A tube rack stands on four legs on the sliding deck of a laboratory instrument. The user lowers it in by hand without seeing the feet, and the legs must locate it.

Heights in mm from the deck's top:
- The rack's underside is at 71. The rack is 6 thick, with a through M5 thread for each leg; nothing may stand above its top.
- The deck is 2 thick, with a 5.5 mm hole for each leg.
- A tray's rim lies 8 below the deck's top and must not be touched.
- Tubes 10.5 across hang with their axes 14.6 from the leg's axis.
- When tips are pressed home, a front leg carries 54 N.
- The rack is wiped with 70% ethanol and stands in ultraviolet light.
- Legs stay on the rack for good.
- 1,200 a year.

Every feature is round and on one axis, so the leg is turned from 6061-T6 bar and anodised. It adds little to the weight that the user lifts.

The body is 10 mm across and 71 mm long between two flat shoulders, which set the rack's height. At 54 N it sees 54 / 78.5 = 0.7 MPa. Its surface stays over 4 mm from the nearest tubes.

Below the lower shoulder a 5 mm pin enters the deck with 0.25 mm of play a side. Its end tapers to 3 mm, so it still finds the 5.5 mm hole when the rack is 1.25 mm off. The pin is 6 mm long and ends 2 mm above the tray's rim.

At the top an M5 stud, 6 mm long, ends flush with the rack. A 1 mm relief behind its thread lets the shoulder seat flat. There are no spanner flats: a collet grips the body to screw it in, with thread lock.

The model, in CadQuery:

```python
"""Rack leg."""

import cadquery as cq

RACK_Z = 123
DECK_Z = 52
LEG_L = RACK_Z - DECK_Z
LEG = [(0, -6), (1.5, -6), (2.5, -4), (2.5, 0), (5, 0), (5, LEG_L), (1.95, LEG_L), (1.95, LEG_L + 1), (2.5, LEG_L + 1), (2.5, LEG_L + 5.5), (2, LEG_L + 6), (0, LEG_L + 6)]

result = (
    cq.Workplane("XZ")
    .polyline(LEG)
    .close()
    .revolve(360, (0, 0, 0), (0, 1, 0))
)
```
